A shock absorber's eye hangs on an M6 bolt between two 3 mm aluminium plates that stand 35 mm apart. The eye's steel bush is 12 mm wide and 9.95 mm in diameter. Round it, the eye itself is 15 mm in diameter, with a bore of 10 mm, and 11.6 mm wide, and must stay free to turn on the bush.

Keep the eye in the middle, and let the bolt be tightened to 5 kN without drawing the plates together. The shock adds up to 230 N, across the bolt. Expect dust and some wet. Two pieces go on each bolt, eight in a rover, 16 a year.

Centring the bush leaves (35 − 12) / 2 = 11.5 mm on each side, so one sleeve of that length fills either gap. Plates, sleeves and bush then form a solid stack for the bolt to clamp.

The outside is 14 mm. A 10 mm sleeve would match the 9.95 mm bush, but it wouldn't keep the eye in the middle: the eye's bore is 10 mm too, so it could slide off the bush and along the sleeve toward a plate. At 14 mm the end face, 13.4 mm across within the chamfer, overlaps the eye by 1.7 mm all round. The eye stands back 0.2 mm from it on each side, and turns freely. The bore is 6.2 mm, close enough to keep the sleeve central on an M6 bolt.

With chamfers of 0.3 mm the end face is 105 mm², and 5 kN presses it on the plate with 48 MPa. The bush is smaller: the sleeve meets it on 41 mm², with 121 MPa. 6061-T6 bears that, with a yield strength near 240. Drawn 14 mm bar needs no turning outside: it is drilled, chamfered and parted off.

The part in CadQuery (millimetres):

```python
"""Bogie spacer."""

import cadquery as cq

BOGIE_GAP = 35
SHOCK_EYE_W = 12

outside = 14  # wider than the eye's 10 mm bore, to keep the eye on its bush
bore = 6.2
length = (BOGIE_GAP - SHOCK_EYE_W) / 2
edge = 0.3

result = (
    cq.Workplane("XY")
    .circle(outside / 2)
    .circle(bore / 2)
    .extrude(length)
    .edges("%CIRCLE")
    .chamfer(edge)  # a lead-in on every open edge
)
```
